Four of these hold the mast of a serving robot above its battery deck. The deck is 3 mm steel and the mast's foot is 4.8 mm steel, with its underside 227 mm above the deck's top. Both have 9 mm holes at the corners of a 240 x 260 mm rectangle, centred on the robot.

The battery strap's flat feet reach 104 mm from the midline beside the rear pillars, which stand 120 mm from it; above the feet, its upright legs stand 81 mm out. Leave room for a hand to guide the strap in.

When someone pushes the figure at shoulder height, each pillar takes about 18 N sideways and up to 250 N along its length, in either direction. The mast must come off again for repair. Dry interior, occasional drips. 480 a year.

A pillar that pulls as well as pushes needs a firm screw at both ends. I turn it from free-cutting steel bar, which threads cleanly, and zinc-plate it against drips.

The length is 226.96 mm between faces. Each end has a blind M8 thread, 16 mm deep, for a screw through the 9 mm plate hole.

Strength does not set the diameter. Bending is 18 N x 113 mm = 2 N m, or under 6 MPa even at the threaded end. The clamped face does: 15.875 mm bar with 0.5 mm chamfers leaves about 110 mm² round the hole. A screw tightened to 8 kN then presses on the thin deck with 73 MPa, a third of yield; 12.7 mm bar would reach 182 MPa. The pillar's side stays 8 mm clear of the battery strap's feet. Above them it is 31 mm from the strap's legs, which leaves room for the fingers that guide it in.

Both ends are alike, so it cannot be fitted upside down.

CAD program (CadQuery, mm):

```python
"""Upper pillar."""

import cadquery as cq

PITCH = {3: 0.5, 4: 0.7, 5: 0.8, 6: 1.0, 8: 1.25}
PLATE = 4.76
DECK = 3.04
LEAD_IN = 0.5
WALL = 3.5
FORMED_WALL = 3
PLINTH_TOP = 98
TORSO_TOP = 1038
SHOULDER_Z = 995
FLOOR_Z = 18
DECK_Z = 140
MAST_Z = 370
FLOOR_TOP = FLOOR_Z + PLATE
DECK_TOP = DECK_Z + DECK
PILLAR_D, POST_D = 15.875, 12.7
THREAD_DEPTH = {5: 11, 8: 16}
CASTOR_H = 70
BRIDGE_TOP = CASTOR_H + PLATE
BAR_D = 28.575
SHOULDER_TOP = SHOULDER_Z - BAR_D / 2


def lathe_part(outline):
    """A solid of revolution about z from a closed outline of (radius, z)."""
    return cq.Workplane("XZ").polyline(outline).close().revolve(360, (0, 0, 0), (0, 1, 0))


def blind_thread(d):
    """The room of a blind tapped hole, from z = 0 down."""
    core, depth = (d - PITCH[d]) / 2, THREAD_DEPTH[d]
    drilled = depth + 3 * PITCH[d]
    return lathe_part([(0, 0), (d / 2 + LEAD_IN, 0), (d / 2, -LEAD_IN), (d / 2, -depth), (core, -depth), (core, -drilled), (0, -drilled - 0.6 * core)])


POSTS = {"lower pillar": (PILLAR_D, DECK_Z - BRIDGE_TOP, 8), "upper pillar": (PILLAR_D, MAST_Z - DECK_TOP, 8),  # diameter, length, thread
         "plinth post": (POST_D, PLINTH_TOP - FORMED_WALL - FLOOR_TOP, 5), "neck post": (POST_D, TORSO_TOP - WALL - SHOULDER_TOP, 5)}


def post(d, length, thread):
    room = blind_thread(thread)
    return (
        cq.Workplane("XY")
        .circle(d / 2)
        .extrude(length)
        .edges("%CIRCLE")
        .chamfer(LEAD_IN)
        .cut(room.translate((0, 0, length)))
        .cut(room.rotate((0, 0, 0), (1, 0, 0), 180))
    )


result = post(*POSTS["upper pillar"])
```
